The craft is a 2.2 kg drone with a wire cage, and this is what it stands on.

- Datum: the craft's axis and the floor.
- Eight 3 mm wires pass over the part radially, at 45, 75, 105, 135, 225, 255, 285 and 315 degrees, with their undersides 3 mm above the floor. They run level out to radius 97 mm, where some turn upward.
- A plastic clip holds each wire down from above. Its two 2.5 mm thread-forming screws come from below, 10 mm either side of the wire, level with radius 89.
- The craft's centre of mass is about 180 mm up. It must stand on a 15 degree slope.
- Landing: 130 N on a flat floor.
- Nothing may stick out below, or it will rock.
- Dry floors. 100 a year, in a shop that cuts no carbon laminate.

On a 15 degree slope the centre of mass moves 180 x tan 15 = 48 mm sideways, so the ring must reach further out than that all round. I take it to 95 mm radius, just inside the place where the wires turn up. The craft then tips only at about 28 degrees.

It is a plain ring, 190 mm outside and 166 inside, routed from 3 mm phenolic laminate. That thickness fills the space between floor and wires exactly. A flat floor supports the ring all round, so a landing mostly squeezes it between wires and floor. A stone under one of the wide gaps would bend it, and that is its weak case.

Sixteen holes of 2.7 mm, in pairs 20 mm apart, take the clips' screws. They are countersunk to 5 mm from below, which keeps the heads off the floor. The 12 mm band leaves 2.9 mm of material outside each countersink.

CAD program (FreeCAD, mm):

```python
"""Foot ring."""

from math import cos, radians, sin

import FreeCAD as App
import Part
from FreeCAD import Vector

ARM_ANGLES = (315, 225, 135, 45)  # front right, rear right, rear left, front left
SIDE_ANGLES = (285, 255, 105, 75)
RIB_ANGLES = ARM_ANGLES + SIDE_ANGLES
FOOT_OD, FOOT_ID, FOOT_T = 190, 166, 3
FOOT_R = (FOOT_OD + FOOT_ID) / 4
CLIP_PITCH = 20
CLIP_CLEAR = 2.7
CLIP_SINK_D = 5


def polar(r, angle, across=0):
    a = radians(angle)
    return r * cos(a) - across * sin(a), r * sin(a) + across * cos(a)


CLIP_HOLES = [polar(FOOT_R, a, s * CLIP_PITCH / 2) for a in RIB_ANGLES for s in (-1, 1)]

ring = Part.makeCylinder(FOOT_OD / 2, FOOT_T).cut(Part.makeCylinder(FOOT_ID / 2, FOOT_T))

# 90 degree countersinks, open at the underside
sink_depth = (CLIP_SINK_D - CLIP_CLEAR) / 2
holes = []
for x, y in CLIP_HOLES:
    hole = Part.makeCylinder(CLIP_CLEAR / 2, FOOT_T + 1, Vector(x, y, 0))
    sink = Part.makeCone(CLIP_SINK_D / 2, CLIP_CLEAR / 2, sink_depth, Vector(x, y, 0))
    holes.append(hole.fuse(sink))

result = ring.cut(holes).removeSplitter()
Part.show(result)
```
